Design the bracket that carries the edge of the deck out from the main beam on a 4.5 t cart.

From the beam's outer side face it reaches 209 mm, to a 3 mm closing plate on the edge rail. Its top must be flush with the beam's top, because the deck lies on both. The beam is 200 mm high with a 5 mm wall and corners rounded to 10 mm. Directly opposite, on the beam's inner side, stands a cross member 60 mm wide and 100 high, flush with the same top. No deck screw lands on the bracket.

Worst load: one foot of the cradle, 11.1 kN, centred 215 mm out from the beam, with no help from the rail. All joints are welded and the frame is powder coated. 160 a year.

This is a short cantilever: 11.1 kN x 215 mm = 2.4 kN m at the weld on the beam. It acts as a pull at the top and a push at the bottom. I copy the outline of the member opposite, 60 x 100 mm on edge, so the pull carries straight on through the beam's top wall, and the depth keeps the push on its 5 mm side wall to about 25 kN.

With a 3 mm wall the tube has about 23 cm3, which gives 104 MPa, under half the yield of S235. No screw is tapped into it, so nothing asks for a thicker wall.

Each piece is a square saw cut at 209 mm. The beam's rounded corner falls away from that cut: the top wall, which takes the pull, ends 3 mm short of the beam at its underside and 10 mm short at its top. A plain fillet does not bridge this, so I have the groove filled with weld through the wall's full 3 mm, across the top and round both upper corners until the tube touches the beam, then ground flush for the deck. The beam's curve closes the gap from below, so the first run has something to lie on. Beam and closing plate seal the ends, so a 6.5 mm hole in the underside lets air out during welding and coating.

The part in build123d (millimetres):

```python
"""Outrigger. The origin is the middle of the tube, with x along it and z up; either end may meet the beam."""

from functools import cache
from build123d import *

BED_W = 1220
SKIN_T = 3
PANEL_SCREW = 5  # M5 for deck, skins and cable clips: a tapped wall is one diameter thick
RAIL = (50, 50, 5, 10)  # tubes: wide, high, wall, corner radius
BEAM = (80, 200, 5, 10)
LIGHT_CROSS = (60, 100, 3, 10)
CAP_T = 3
BEAM_Y = 305
FRAME_Y = BED_W / 2 - SKIN_T
RAIL_W = RAIL[0]
OUTRIGGER_L = FRAME_Y - RAIL_W - CAP_T - BEAM_Y - BEAM[0] / 2
VENT_D = 6.5


def holes(diameter, points, plane=Plane.XY, depth=None):
    """Drills the piece being built at points of a plane."""
    with Locations(*[plane.location * Pos(*p) for p in points]):
        Hole(diameter / 2, depth)


def tube(section, length, top=(), side=(), vent=False):
    """Rectangular tube along x, tapped at (x, y) in its top and at (x, z) in its -y side. One that is welded shut has a vent."""
    wide, high, wall, radius = section
    with BuildPart() as part:
        with BuildSketch(Plane.YZ):
            RectangleRounded(wide, high, radius)
            RectangleRounded(wide - 2 * wall, high - 2 * wall, radius - wall, mode=Mode.SUBTRACT)
        extrude(amount=length / 2, both=True)
        if top:
            holes(PANEL_SCREW, top, Plane.XY.offset(high / 2), wall + 1)
        if side:
            holes(PANEL_SCREW, side, Plane.XZ.offset(wide / 2), wall + 1)
        if vent:
            holes(VENT_D, [(0, 0)], Plane.XY.offset(-high / 2), wall + 1)
    return part.part


@cache
def make_outrigger():
    """Cut square: weld fills the groove at the beam's rounded top corner through the full wall, and is ground flush."""
    return tube(LIGHT_CROSS, OUTRIGGER_L, vent=True)


result = make_outrigger()
```
